- Door and handle of a three-pole fuse switch: holds three fuses, swings out 60 degrees at the top, then lifts off.
- Datum: middle of the base's front rim.
- Pivots: 83 down, 13.3 back, 7 mm round with flats 5 apart that lean 30 degrees forward from vertical. They reach in to 44.4 from centre.
- Base: a ledge 4 in front to rest on; side windows 56.5 to 61.5 up, 10.5 to 22 back; 1.5 mm walls between poles, reaching 14.7 forward. Inside, its side walls stand 50.4 from centre. Its stops for the open door reach in to 47.8 from centre, 62.4 to 71 down; their faces run parallel to the pivots' flats, 1.5 behind the pivots' middle.
- Fuses: 33 apart; bodies start 11 in front; lugs 2 thick, up to 25 wide, 23.5 up and down, 13 to 23 in front.
- Monitor on the front: four 2.9 mm screws, 16.5 either side, 12 up and 30.5 down.
- Fuse latches: one behind the front of each pole, 15 wide, 23 to 25.2 in front; each has a 2.9 mm screw 13.5 up and a button 48 to 57 down.
- Window: three panes 2 thick, 32.7 to 44.2 up, in one seat with the monitor's back plate below them.
- Lock: 4 mm shaft, 22.5 right, 49.3 up.
- Pull: 200 N at the top edge.
- Insulating, flame-retardant; 30,000 a year.

So many neighbours meet here that one moulding in PA6-GF30 V0 is the sensible answer. It insulates, and at 30,000 a year it carries the tool and its three slides.

The grip is a ribbed bar 92 mm wide along the top edge, as far from the hinge as possible, with a scooped recess for the fingers. Two cheeks, 4.5 mm thick, curve back to the pivots. Their eyes are 17 mm across, which leaves nearly 5 mm round the bore. A 5.4 mm slot in each eye passes the pivot's flats only near 60 degrees open, where lugs on the cheeks meet their stops.

Each fuse lug enters an opening 25.6 mm wide and slides 6 mm down into a 6.4 mm slot. The deck with these slots is 1.6 mm thick and fits between lug and fuse body. Grooves take the base's walls, so there is no straight way from pole to pole. Two sprung tongues click into the side windows.

The model, in CadQuery:

```python
"""Fuse carrier."""

import cadquery as cq

DRAFT, WALL, PLAY = 0.6, 2, 0.25
WALL_R, RIB_R = WALL / 2, WALL / 4  # inside corners between walls, and at ribs and seats
POLE_PITCH = 33
POLES = (-POLE_PITCH, 0, POLE_PITCH)
PARTITION = POLE_PITCH / 2
SIDE_IN = 50.4
RIM = -4  # the closed carrier rests on it
PHASE_TIP = -14.7
BLADE = 6
BLADE_Y = 22
LUG_Z = 23.5
LUG_THICK = 2
LUG_ROOM = 25.6
FUSE_FRONT = BLADE_Y - 33
LUG_Y = BLADE_Y - 35
LUG_TIP = BLADE_Y - 45
COVER_START = 29.7
CHAMBER_END = 52
TAPPING_PILOT = 2.45
PIVOT = (13.3, -83)
PIVOT_D = 7
PIVOT_FLATS = 5
ARM_ANGLE = 60
EYE_R = 8.5
CHEEK_X, CHEEK_RADII = (43, 47.5), (19.5, 34.5)
STOP_LUG = ((15, 25), (-5, -1.5))
CATCH_X, CATCH_Z, CATCH_NOSE = (47.3, 49.9), (58, 61.4), ((49.5, 11), (51.1, 13), (49.5, 17))
CARRIER_HALF, CARRIER_TOP, CARRIER_BOTTOM, BAY_HALF = 51.7, 89, -74, 41
FRONT, CROWN_R, CROWN_Z, RAIL_RISE = -40, 1350, 65, 2.5
GRIP_Y, GRIP_BACK, GRIP_Z, GRIP_RIBS, RIB_PITCH = -41.4, -37.4, 75.3, 20, 4
GROOVES = tuple(-7.3 - k * RIB_PITCH for k in range(9))
PANE_TOP = 44.3
PANE_FOOT = 32.7
DECK_Y, DECK_Z, HEEL_Y = (LUG_Y + 0.2, FUSE_FRONT - 0.2), (-44, 33.5), -30
FUSE_SLIDE = 6
LATCH_HALF = 7.5
LATCH_Y = (LUG_TIP - 2.2, LUG_TIP)
LATCH_SCREW = 13.5
BUTTON_Z = (-57, -48)
LOCK_X, LOCK_Z, LOCK_SEAT, LOCK_D = 22.5, 49.3, -34.5, 4
SLEEVE_END = -23
BIT_SIZE = (2, 7.4)
POSTS, POST_SEAT, POST_HOLE = [(x, z) for z in (12, -30.5) for x in (-PARTITION, PARTITION)], -33, 3.4
ANY = (-200, 200)
PLANES = {"x": "YZ", "y": "XZ", "z": "XY"}


def about(half, middle=0):
    return middle - half, middle + half


def across(axis, level):
    """The workplane across an axis, at this size along it."""
    return cq.Workplane(PLANES[axis], origin=tuple(level if axis == name else 0 for name in "xyz"))


def span(sketch, u, v, mode="a"):
    """A rectangle between two pairs of sizes."""
    middle = (sum(u) / 2, sum(v) / 2)
    return sketch.push([middle]).rect(abs(u[1] - u[0]), abs(v[1] - v[0]), mode=mode).reset()


def pull(sketch, axis, start, end, draft=DRAFT):
    """Extrudes a sketch of the other two coordinates along an axis; it narrows from start to end by the draft."""
    way = -1 if axis == "y" else 1
    return across(axis, start).placeSketch(sketch).extrude(way * (end - start), taper=draft)


def block(x, y, z, axis, draft=DRAFT):
    """A drafted box: along the axis it narrows from the first size of that pair to the second."""
    u, v, along = {"x": (y, z, x), "y": (x, z, y), "z": (x, y, z)}[axis]
    return pull(span(cq.Sketch(), u, v), axis, *along, draft)


def pins(places, d, axis, start, end, draft=DRAFT):
    """Round bosses or cored holes."""
    return pull(cq.Sketch().push(places).circle(d / 2), axis, start, end, draft)


def round_inside(part, radius, longer, y, z=ANY):
    """Rounds the inside corners that are longer than this and lie at this depth, between these heights."""
    body = part.val()

    def is_corner(edge):
        ends = (edge.startPoint(), edge.endPoint())
        if edge.Length() <= longer or not all(abs(p.y - y) < 0.1 and z[0] - 0.1 < p.z < z[1] + 0.1 for p in ends):
            return False
        middle = edge.positionAt(0.5)
        one, two = [face.normalAt(middle).normalized() for face in edge.ancestors(body, "Face")]
        return one.cross(two).Length > 0.5 and body.isInside(middle + (one - two) * 0.05)

    return part.edges().filter(is_corner).fillet(radius)


def crown(inset, rise=0):
    """All that lies behind the carrier's arched front, set back by inset; the rails rise toward their outer edges."""
    r, edge = CROWN_R - inset, BAY_HALF + 3 * (CARRIER_HALF - BAY_HALF)
    return (
        cq.Workplane("XY")
        .polyline([(-edge, r - 100), (edge, r - 100), (edge, r + 3 * rise), (BAY_HALF, r), (-BAY_HALF, r), (-edge, r + 3 * rise)])
        .close()
        .revolve(20, (0, 0, 0), (1, 0, 0))
        .rotate((0, 0, 0), (1, 0, 0), 170)
        .translate((0, FRONT + CROWN_R, CROWN_Z))
    )


def carrier_blank(inset):
    """The carrier's outer form; with an inset, the limit of its cores."""
    side = (
        across("x", -CARRIER_HALF)
        .moveTo(-39, -58.7)
        .threePointArc((-26, -69.5), (-10, -73.7))
        .lineTo(RIM + inset, CARRIER_BOTTOM)
        .lineTo(RIM + inset, CARRIER_TOP)
        .lineTo(-50, CARRIER_TOP)
        .lineTo(-50, -40)
        .close()
    )
    if inset:
        side = side.offset2D(-inset, "intersection")
    return side.extrude(2 * CARRIER_HALF).intersect(crown(inset, RAIL_RISE))


def finger_recess(grow):
    scoop = across("x", -BAY_HALF - 2).polyline([(-45, 51.7), (-7.2, 70.3), (-6.7, 95), (-45, 95)]).close()
    if grow:
        scoop = scoop.offset2D(grow, "intersection")
    recess = (
        scoop.extrude(2 * (BAY_HALF + 2))
        .edges(cq.selectors.NearestToPointSelector((0, -7.2, 70.3)))
        .fillet(18 + grow)
    )
    if not grow:  # its sides open both forward and upward
        for side in (-1, 1):
            flank = cq.Plane(origin=(side * (BAY_HALF - 0.2), FRONT, GRIP_Z), normal=(-side, -0.011, 0.011))
            recess = recess.intersect(cq.Workplane(flank).rect(300, 300).extrude(150))
    return recess


def side_grooves():
    """The pattern that cores out the carrier's side rails."""
    pattern = cq.Sketch()
    for k, y in enumerate(GROOVES):
        runs = [(83.2, 86.7), (51 if k == 8 else -36.5, 74)] + [(-72, -47.5)] * (k < 7)
        for run in runs:
            span(pattern, about(1, y), run)
    span(pattern, (GROOVES[6] - 1, GROOVES[2] + 1), (26.6, 43.5), "s")
    span(pattern, about(1, GROOVES[4]), (30, 40))
    for y in (GROOVES[2] - 2, GROOVES[5] - 2):
        pattern.push([(y, 35)]).rect(3.6, 3.2).reset()
        pattern.push([(u, v) for u in about(RIB_PITCH / 2, y) for v in about(4, 35)]).rect(2, 2.2).reset()
    for z in (78.6, -42):
        pattern.push([(y, z) for y in about(10, -20.3)]).circle(3.5).reset()
        pattern.push([(-20.3, v) for v in about(2.1, z)]).rect(9, 2.6).reset()
    pattern.push([(-37.8, v) for v in about(2.1, 78.6)]).rect(3.6, 2.6).reset()
    return pattern


def lug_seats():
    """The poles' keyholes for the NH00 grip lugs"""
    neck = BLADE / 2 + 0.2
    seats = cq.Sketch()
    for x in POLES:
        for z in about(LUG_Z):
            span(seats, about(neck, x), (z - LUG_THICK / 2, z + FUSE_SLIDE))
            span(seats, about(LUG_ROOM / 2, x), about(1.8, z + FUSE_SLIDE))
        span(seats, about(neck, x), (LUG_Z - 2.5, LUG_Z))  # room for the lugs' tolerance: the lower one alone places the fuse
    return seats.clean()


def lock_keyhole():
    return (
        cq.Sketch()
        .push([(LOCK_X, LOCK_Z)])
        .circle(LOCK_D / 2 + PLAY)
        .rect(BIT_SIZE[0] + 0.5, BIT_SIZE[1] + 0.4)
        .reset()
        .clean()
    )


def lanes(half, rib=0.7):
    """The three poles' widths between the carrier's phase ribs."""
    return (-half, -PARTITION - rib), about(PARTITION - rib), (PARTITION + rib, half)


def carrier_room():
    """The carrier's hollow, open to the rear"""
    room = cq.Workplane("XY")
    for half, depth, z in ((BAY_HALF, FRONT, (DECK_Z[1] + 1.5, CARRIER_TOP - 14)), (CHEEK_X[0], HEEL_Y, (CARRIER_BOTTOM, DECK_Z[0] - WALL))):
        for x in lanes(half):
            room = room.union(block(x, (RIM, depth), z, "y"))
    room = room.intersect(carrier_blank(WALL)).cut(finger_recess(WALL))
    room = (
        room.edges()
        .filter(lambda e: e.Center().y < RIM - 0.1 and (e.Center().y > HEEL_Y - 1 or e.Center().z > LOCK_Z))
        .fillet(WALL_R)
    )
    for half, z in ((48.7, (-34, 48)), (BAY_HALF + 1, (DECK_Z[1], CHAMBER_END + 3))):
        for x in lanes(half):
            room = room.union(block(x, (RIM, DECK_Y[1]), z, "y"))
    room = room.union(block(about(BAY_HALF), (RIM, DECK_Y[1]), (DECK_Z[0], COVER_START + 2.5), "y"))
    for side in (-1, 1):
        # groove for the base's phase wall
        room = room.union(block(about(1.15, side * PARTITION), (DECK_Y[1], PHASE_TIP - 0.5), about(COVER_START + 1.3), "y"))
        for z in about(LUG_Z):  # the outer fuses' lugs reach into the rails
            x = (side * (BAY_HALF - 1), side * (POLE_PITCH + LUG_ROOM / 2 + 0.7))
            room = room.union(block(x, (DECK_Y[1], LUG_TIP - 0.5), (z - 2.7, z + FUSE_SLIDE + 2.5), "y", draft=3))
    return room


carrier = carrier_blank(0)
carrier = (
    carrier.edges()
    .filter(lambda e: abs(e.Center().x) > CARRIER_HALF - 0.1 and e.Center().y < RIM - 1)
    .fillet(0.5)
)
carrier = carrier.cut(finger_recess(0))
grip = (
    across("x", -46.2)
    .polyline([(GRIP_Y, GRIP_Z + 0.1), (GRIP_BACK, GRIP_Z), (GRIP_BACK + 0.2, GRIP_Z), (GRIP_BACK, 86), (-39.6, CARRIER_TOP), (GRIP_Y, CARRIER_TOP)])
    .close()
    .extrude(2 * 46.2)
    .edges("|X and <Y")
    .fillet(0.6)
)
grip_ribs = (
    across("z", GRIP_Z)
    .center(0, -37.5)
    .rarray(RIB_PITCH, 1, GRIP_RIBS, 1)
    .rect(1.4, 4)
    .extrude(CARRIER_TOP - 0.7 - GRIP_Z, taper=DRAFT)
)
carrier = carrier.union(grip).union(grip_ribs)

# the seat of window and back plate
seat = block(about(BAY_HALF), (FRONT - 5, -28), (CARRIER_BOTTOM, PANE_TOP), "y", draft=0).cut(crown(WALL + 0.1))
for x in about(PARTITION):  # bars between the panes
    seat = seat.cut(block(about(1.05, x), (-28, FRONT - 5), (PANE_FOOT + 2.7, PANE_TOP), "y", draft=0))
carrier = carrier.cut(seat)

for x in lanes(BAY_HALF, 1):
    carrier = carrier.cut(block(x, (FRONT, DECK_Y[0]), DECK_Z, "y").edges("not <Y").fillet(WALL_R))
for x in about(PARTITION):  # the backs of the phase grooves
    carrier = carrier.union(block(about(2.5, x), (DECK_Y[0], PHASE_TIP - WALL), (POSTS[-1][1], DECK_Z[1]), "y"))
for z in about(LUG_Z):  # ribs beside the lug seats
    carrier = carrier.union(block(about(BAY_HALF), (DECK_Y[0], LUG_TIP + 3), about(0.8, z - 4.5), "y"))
carrier = round_inside(carrier, RIB_R, 10, DECK_Y[0])

# Cups for the monitor's screws
carrier = (
    carrier.union(pins(POSTS, 10, "y", DECK_Y[0], POST_SEAT))
    .cut(pins(POSTS, 8, "y", FRONT, POST_SEAT))
    .cut(pins(POSTS, 6.8, "y", DECK_Y[1], POST_SEAT + WALL))
    .cut(pins(POSTS, POST_HOLE, "y", POST_SEAT + WALL, POST_SEAT, draft=0))
)
for x in POLES:  # a boss for each fuse latch, and an opening for its button
    carrier = (
        carrier.union(pins([(x, LATCH_SCREW)], 6.4, "y", DECK_Y[0], LATCH_Y[1]))
        .cut(pins([(x, LATCH_SCREW)], TAPPING_PILOT, "y", LATCH_Y[1], DECK_Y[0] - 1))
        .cut(block(about(LATCH_HALF + 0.4, x), (FRONT, LATCH_Y[1] + PLAY), (BUTTON_Z[0] - 1.5, DECK_Z[0] + 1), "y"))
    )
carrier = round_inside(carrier, RIB_R, 15, DECK_Y[0], z=about(4, LATCH_SCREW))
carrier = carrier.cut(carrier_room())
carrier = round_inside(carrier, WALL_R, 70, DECK_Y[1])

# grooves, shallower where the fuses and the cheeks need the room
grooves = (
    pull(side_grooves(), "x", CARRIER_HALF, BAY_HALF + 2.5)
    .cut(block((0, 50.3), (DECK_Y[1] - 1.9, 0), (-37, 50), "x", draft=0))
    .cut(block((0, CHEEK_X[1]), (FRONT, 0), (CARRIER_BOTTOM, -46.5), "x", draft=0))
)
for z in about(LUG_Z):
    grooves = grooves.cut(block((0, 48), (LUG_TIP - WALL, 0), (z - 4.2, z + FUSE_SLIDE + 4), "x", draft=0))
grooves = grooves.intersect(carrier_blank(1.5))
carrier = carrier.cut(grooves).cut(grooves.mirror("YZ"))

# hook-shaped hinge cheeks with their stop lugs
cheek = cq.Sketch().circle(CHEEK_RADII[1]).circle(CHEEK_RADII[0], mode="s")
span(cheek, (-WALL, CHEEK_RADII[1] + 1), (-EYE_R, CHEEK_RADII[1] + 1), "i")
span(cheek, (0, CHEEK_RADII[0] + 1), about(EYE_R))
cheek.circle(EYE_R).circle(PIVOT_D / 2 + 0.15, mode="s")
span(cheek, (-EYE_R, 0), about(PIVOT_FLATS / 2 + 0.2), "s")
throat = (sum(CHEEK_X) / 2, CHEEK_RADII[0], EYE_R)
hinge = (
    pull(cheek.clean(), "x", *CHEEK_X, draft=0)
    .edges(cq.selectors.NearestToPointSelector(throat))
    .fillet(2.4)
    .union(block((CHEEK_X[1], SIDE_IN - 0.4), *STOP_LUG, "x", draft=0))
    .rotate((0, 0, 0), (1, 0, 0), ARM_ANGLE)
    .translate((0, *PIVOT))
    .cut(block((CHEEK_X[0] - 1, CHEEK_X[1] + 1), (FRONT, RIM), about(100), "x", draft=0))
    .cut(block(about(CHEEK_X[0] + 0.4), (RIM + 42, RIM), about(100), "y"))
)
# its nose clicks into the base's side window
catch = block(CATCH_X, (RIM, CATCH_NOSE[-1][1]), CATCH_Z, "y")
nose = across("z", CATCH_Z[0] + PLAY).polyline(CATCH_NOSE).close().extrude(CATCH_Z[1] - CATCH_Z[0] - 2 * PLAY)
hinge = hinge.union(catch).union(nose)
carrier = carrier.union(hinge).union(hinge.mirror("YZ"))

carrier = carrier.cut(pull(lug_seats(), "y", DECK_Y[0] - RIB_R, DECK_Y[1], draft=0))

# The lock's recess, with a cradle each side of the key and a split sleeve behind it
carrier = carrier.union(block(about(8.7, LOCK_X), (FRONT + 1.5, LOCK_SEAT + WALL), (PANE_TOP, LOCK_Z + 5.2), "y"))
recess = cq.Sketch().push([(LOCK_X, LOCK_Z)]).rect(14, 8.2).reset().vertices().fillet(1.5).reset()
carrier = carrier.cut(pull(recess, "y", FRONT, LOCK_SEAT, draft=3))
for side in (-1, 1):
    carrier = carrier.union(pins([(LOCK_SEAT, LOCK_Z)], 3.6, "x", LOCK_X + side * 4, LOCK_X + side * 7.5, draft=0))
carrier = carrier.union(pins([(LOCK_X, LOCK_Z)], LOCK_D + 3, "y", LOCK_SEAT + WALL, SLEEVE_END))
carrier = carrier.cut(pull(lock_keyhole(), "y", SLEEVE_END, LOCK_SEAT))

result = carrier
```
